A plate reader's aluminium carrier must hold a polystyrene microplate without play for measuring and release it outside. A sprung slide does this at one corner. Positions in mm from the nest's centre: x right, y back, z up from the carrier's underside.
- Plate: 127.76 x 85.48, corner radius 3.18, to be pressed against walls at x = -64.2 and y = -43.1. The nest has 0.64 and 0.72 of play.
- The slide runs along y in a channel from z = 3 to a lid at 9: x = 55 to 70 for y = 32.5 to 80, then x = 63 to 70 up to y = 132.5. The channel's floor is open from y = 115.8 to 132.5.
- Spring: 5 across, 26 long when free, 0.43 N/mm, axis at x = 58.5, far end at y = 80.
- Force on each wall: 1 to 5 N.
- In the carrier's last 4 mm outward a fixed sill, its top at z = -3.5, arrives at y = 118 and must open the slide.
- Wiped with 70% ethanol. 200 a year.

One spring has to press the plate against two walls, so the slide's nose is cut at 45 degrees and meets the plate's rounded corner. A push along y then gives an equal push along x, apart from friction.

The spring bears on a heel at y = 60. That leaves it 20 mm long, 6 mm shorter than free: 6 x 0.43 = 2.6 N on each wall.

A 6.6 mm wide bar leads back to a lug that hangs through the carrier to z = -10, 6.5 mm below the sill's top. The lug's front is at y = 118, so the sill holds the slide back for the last 4 mm. The plate's corner can shift by only 0.64 + 0.72 = 1.36 mm in all, so the nose comes clear of it.

Acetal slides dry on aluminium, stands ethanol and doesn't scratch polystyrene. The slide has 0.2 mm of play on each side and 0.2 mm under the lid. Its top is flat, so it is milled from below, where the lug stands up.

The model, in CadQuery:

```python
"""Pusher. Its 45 degree nose presses the plate's corner toward both datum walls."""

import math
import cadquery as cq

CARRIER_T = 9
NEST_L = 128.4
NEST_W = 86.2
LEDGE = 3
PLATE_L = 127.76
PLATE_W = 85.48
PLATE_R = 3.18
PUSHER_HEEL = 60
PUSHER_LUG = 122
PLATE_SHIFT = ((PLATE_L - NEST_L) / 2, (PLATE_W - NEST_W) / 2)  # against the left and front datum walls

nose = sum(PLATE_SHIFT) + (PLATE_L + PLATE_W) / 2 - PLATE_R * (2 - math.sqrt(2))
pusher = (
    cq.Workplane("XY", origin=(0, 0, LEDGE))
    .polyline([
        (55.2, nose - 55.2),
        (66, nose - 66),
        (69.8, nose - 66),
        (69.8, PUSHER_LUG),
        (63.2, PUSHER_LUG),
        (63.2, PUSHER_HEEL),
        (55.2, PUSHER_HEEL),
    ])
    .close()
    .extrude(CARRIER_T - LEDGE - 0.2)
)
relief = (
    cq.Workplane("XY", origin=(63.2, PUSHER_HEEL + 2, LEDGE))
    .circle(3)
    .extrude(CARRIER_T - LEDGE - 0.2)
)
lug = (
    cq.Workplane("XY", origin=(66.5, PUSHER_LUG, -10))  # meets the door frame's sill 4 before the carrier is out
    .slot2D(8, 6.6, 90)
    .extrude(CARRIER_T + 9.8)
)

result = pusher.cut(relief).union(lug)
```
